The dead end of a hoist rope hangs from a load-measuring pin by this link. All sizes are from the pin's axis. The pin is 20 mm in diameter and crosses a fork with a 19 mm gap. It turns in a bush pressed into the link, 23 mm outside, with a flange 1.5 mm thick on one face. On that same face, 180 mm below the pin, sits a round rope thimble 190 mm in diameter and 24 mm wide, with a 17.5 mm hole. The rope pulls in the thimble's mid-plane with up to 8.5 kN, and the link swings through 26 degrees as the load goes down. It works in pool water, and nothing may drop off. Four are needed a year.

The fork sets the thickness. A 15 mm plate and the bush's flange make 16.5 mm, which leaves 2.5 mm of play in the 19 mm gap. The plate is laser-cut from 304, then the bush's seat is reamed to 23 mm.

The rope pulls beside the plate, not in it: 7.5 + 12 = 19.5 mm from the plate's middle. So bending governs, with 8.5 kN × 19.5 mm = 166 N m. The plate is 74 mm wide at the pin, which leaves 51 mm beside the bore. There bending gives 86 MPa and tension 11 MPa, about half the yield of 304.

The foot is a 95 mm radius, the thimble's own, so it backs the thimble all round. An M16 thread through the plate holds its screw without a nut, and thread locker keeps the screw from working out as the link swings. Straight flanks join the two rounds.

The part in FreeCAD (millimetres):

```python
"""Anchor link."""

import math
import FreeCAD as App
import Part
from FreeCAD import Vector

ANCHOR_DROP = 180
ANCHOR_R = 95
ANCHOR_T = 15
LINK_BUSH = (20, 23, 16.5, 30)


def at_angle(radius, angle):
    return radius * math.cos(math.radians(angle)), radius * math.sin(math.radians(angle))


def holes(shape, d, spots=((0, 0),)):
    for x, y in spots:
        shape = shape.cut(Part.makeCylinder(d / 2, ANCHOR_T + 2, Vector(x, y, -1)))
    return shape


top = 35
lean = math.degrees(math.asin((ANCHOR_R - top) / ANCHOR_DROP))
(a, b), (c, d) = at_angle(top, lean), at_angle(ANCHOR_R, lean)
top_right, top_left = Vector(a, b, 0), Vector(-a, b, 0)
low_left, low_right = Vector(-c, d - ANCHOR_DROP, 0), Vector(c, d - ANCHOR_DROP, 0)
outline = Part.Wire([
    Part.Arc(top_right, Vector(0, top, 0), top_left).toShape(),
    Part.LineSegment(top_left, low_left).toShape(),
    Part.Arc(low_left, Vector(0, -ANCHOR_DROP - ANCHOR_R, 0), low_right).toShape(),
    Part.LineSegment(low_right, top_right).toShape(),
])
link = Part.Face(outline).extrude(Vector(0, 0, ANCHOR_T))
link = holes(link, LINK_BUSH[1])
link = holes(link, 16, [(0, -ANCHOR_DROP)])

result = link
Part.show(result)
```
